This is the top of a welded steel cage that climbs a triangular lattice column and carries a turning arm. All positions are from the column's axis. On top sits a slewing ring: bore 444 mm, seat out to 248 mm radius, twelve M8 screws on 235 mm radius, the first 15 degrees off the middle of a column face. It must be centred, and its seat flat. It passes on 2.5 kN m. Below is a rolled shell of 490 mm outside diameter. The column's tubes reach out to 210 mm at its three corners, and the pins in its joints to 212 mm. On one face a rack reaches 134 mm out, 40 mm to the side of the middle. At the top of travel a rubber buffer, 40 mm across, lands 157 mm out on the same side line with up to 4 kN. On that face the upright plate of the lift's drive, 8 mm thick, is welded under this piece, 10 to 18 mm to the same side and from 108 to 242 mm out; its top 73 mm are also welded to the shell. The assembled hub, about 105 kg, is also hoisted from this piece. We build 20 a year.

The column leaves room for a 218 mm inner radius, 8 mm clear of its tubes and 6 mm of its pins. Outside I stop at 248 mm, which leaves 3 mm beyond the shell for a weld. The plate is S355, laser-cut, 12.7 mm thick.

Welding will pull it, so the bearing's seat is milled afterwards, 3 mm deep, leaving a lip of 443.9 mm diameter that centres the slewing ring. The M8 threads keep 9.7 mm of steel. The worst screw sees 2 × 2,500 / (12 × 0.235) = 1.8 kN.

The buffer lands inside the bore, so a tongue 58 mm wide reaches in to 138 mm, 4 mm short of the rack. At its root 4,000 × 58 / 1,559 = 149 MPa. Farther out the milled seat is only 9.7 mm thick: at the shell the tongue's width alone would see 4,000 × 82 / 910 = 361 MPa, over the 355 at which S355 yields. So the drive's plate under the tongue has to carry the buffer, and its top 73 mm do so at 4,000 × 85 / 7,100 = 48 MPa. I repeat the tongue on the other two faces, and a 9 mm hole in each takes an eye bolt, which gives three even points to hoist by.

CAD program (build123d, mm):

```python
"""Cage ring. The slewing ring's seat, and the lip that centres it, are milled after welding."""

from math import cos, radians, sin
from build123d import *

CLEAR = {3: 3.4, 4: 4.5, 5: 5.5, 6: 6.6, 8: 9, 10: 11, 12: 13.5, 16: 18}
CAGE_BORE_R = 218
CAGE_R = 248
CAGE_RING_T = 12.7
CAGE_LIP = (222, 3)
TONGUE, TONGUE_Y, EYE_R = (138, 58), -33, 200  # the holes in the tongues take three M8 eye bolts to hoist or hang the hub
INNER_BOLT_R = 235
RING_BOLTS = 12


def polar(r, angle):
    return r * cos(radians(angle)), r * sin(radians(angle))


def annulus(outer, inner, plane=Plane.XY):
    with BuildSketch(plane) as ring:
        Circle(outer / 2)
        Circle(inner / 2, mode=Mode.SUBTRACT)
    return ring.sketch


FACES = (0, 120, 240)


def holes(spots, d):
    """Round holes in the sketch that is being built."""
    with BuildSketch() as circles, Locations(*spots):
        Circle(d / 2)
    return circles.sketch


def ring_bolts(r):
    return [polar(r, 360 * (k + 0.5) / RING_BOLTS) for k in range(RING_BOLTS)]


TONGUE_HOLES = {y: [tuple(Vector(EYE_R, y).rotate(Axis.Z, a))[:2] for a in FACES] for y in (0, TONGUE_Y)}
REGISTER_PLAY = 0.05


def cage_ring_outline(r, tongue, y):
    """A ring with a tongue inward on each face of the column."""
    with BuildSketch() as outline:
        add(annulus(2 * r, 2 * CAGE_BORE_R))
        with PolarLocations(0, len(FACES)), Locations((tongue[0], y)):
            RectangleRounded(CAGE_BORE_R + 8 - tongue[0], tongue[1], 8, align=(Align.MIN, Align.CENTER))
        add(holes(TONGUE_HOLES[y], CLEAR[8]), mode=Mode.SUBTRACT)
    return outline.sketch


def top_ring_outline():
    return cage_ring_outline(CAGE_R, TONGUE, TONGUE_Y)


with BuildPart() as ring:
    extrude(top_ring_outline(), CAGE_RING_T)
    extrude(annulus(2 * CAGE_R + 2, 2 * (CAGE_LIP[0] - REGISTER_PLAY), Plane.XY.offset(CAGE_RING_T)), -CAGE_LIP[1], mode=Mode.SUBTRACT)
    with Locations(*ring_bolts(INNER_BOLT_R)):
        Hole(8 / 2)

result = ring.part
```
